A plastic-cased optical sensor has to stand over a window flange, looking down, guarded from knocks on its top and its far side.

Datum: centre of the flange's top face.
- Sensor: x = ±6, y = ±18, z = 6.5 to 31 mm, 15 g. M3 threads run through it in x at y = ±12, z = 9.5. Controls are on the front (−y); the cable leaves at the rear. Keep both ends open.
- Flange: M3 threads at (−20, ±7.5). Its own screws, at (−19.8, ±19.8), have 8 mm counterbores that must stay accessible.
- A second bracket's floor lies on yours, under the same two screws, and passes on a 50 N plug push.
- On the +x side a plate's edge is at x = 8, up to z = 18, with washers on it up to 20. One screw head there begins at x = 9.5 and reaches z = 24.

A slipping screwdriver may push the sensor sideways with 10 N at z = 26. Indoors, clean, 200 a year.

One strip of 1.52 mm stainless 304, laser cut and bent three times, makes foot, wall, roof and lip. It needs no paint that could flake in a clean bay.

The wall lies flat against the sensor's side and takes its two screws through 3.4 holes. The roof, at 34, passes 1.5 above the case. The lip comes down the far side to z = 22.5 and no further, so it stays above the plate's edge and washers. Its outer face at x = 9 clears the screw head by 0.5. Front and rear stay open, and a 20 long opening is cut in the corner between roof and lip.

The hood is 38 long, 1 beyond the sensor at each end. The foot is only 26, which leaves the flange's screws free. A 10 N side push bends it at the fold by 10 x 25.2/(26 x 1.52²/6) = 25 MPa, against a yield of about 205. The plug's push goes through the clamped foot straight into the screws.

The part in CadQuery (millimetres):

```python
"""Sensor bracket."""

import cadquery as cq

CLEAR = {2: 2.4, 2.5: 2.9, 3: 3.4, 4: 4.5, 5: 5.5, 6: 6.6}


def pair(x, y):
    return [(-x, y), (x, y)]


BRACKET_SCREW_X = 20
BRACKET_SCREW_Y = 7.5
SENSOR_W = 12
SENSOR_SCREWS = pair(12, 9.5)  # y, z
HOOD_T, HOOD_L, HOOD_H, HOOD_OUT, LIP_Z, SKIRT_Z = 1.52, 38, 34, 9, 22.5, 4.5
HOOD_FOOT_X, HOOD_FOOT_L, HOOD_CORNER = -27, 26, 2
WINDOW_L, WINDOW_X, WINDOW_Z = 20, 3.5, 28

t, c = HOOD_T, HOOD_CORNER
wall = -(SENSOR_W + t) / 2
back, front = wall - t / 2, wall + t / 2

# corners of the bends, x and z
inside = [(back, t), (front, HOOD_H - t), (HOOD_OUT - t, HOOD_H - t)]
outside = [(front, 0), (back, HOOD_H), (HOOD_OUT, HOOD_H)]

hood = (
    cq.Workplane("XZ")
    .polyline(
        [
            (HOOD_FOOT_X, 0),
            outside[0],
            inside[1],
            inside[2],
            (HOOD_OUT - t, LIP_Z),
            (HOOD_OUT, LIP_Z),
            outside[2],
            outside[1],
            inside[0],
            (HOOD_FOOT_X, t),
        ]
    )
    .close()
    .extrude(HOOD_L / 2, both=True)
)

# bent at an inside radius of one thickness
for corners, radius in ((inside, t), (outside, 2 * t)):
    for x, z in corners:
        hood = hood.edges(cq.selectors.NearestToPointSelector((x, 0, z))).fillet(radius)

# the foot is narrower than the wall
skirt = (
    cq.Workplane("XY")
    .pushPoints([(0, -HOOD_L / 2), (0, HOOD_L / 2)])
    .box(-4 * HOOD_FOOT_X, HOOD_L - HOOD_FOOT_L, SKIRT_Z, centered=(True, True, False))
)
hood = hood.cut(skirt)

hood = hood.edges("|Z").edges("<X").chamfer(c)
hood = (
    hood.edges("|X")
    .edges(cq.selectors.BoxSelector((0, -HOOD_L, LIP_Z - t), (2 * HOOD_OUT, HOOD_L, LIP_Z + t)))
    .chamfer(c)
)

window = cq.Workplane("XY", origin=(WINDOW_X, 0, WINDOW_Z)).box(
    HOOD_OUT, WINDOW_L, HOOD_H, centered=(False, True, False)
)
bracket_holes = (
    cq.Workplane("XY")
    .pushPoints([(-BRACKET_SCREW_X, -BRACKET_SCREW_Y), (-BRACKET_SCREW_X, BRACKET_SCREW_Y)])
    .circle(CLEAR[3] / 2)
    .extrude(2 * t, both=True)
)
sensor_holes = (
    cq.Workplane("YZ", origin=(wall, 0, 0))
    .pushPoints(SENSOR_SCREWS)
    .circle(CLEAR[3] / 2)
    .extrude(t, both=True)
)

result = hood.cut(window).cut(bracket_holes).cut(sensor_holes)
```
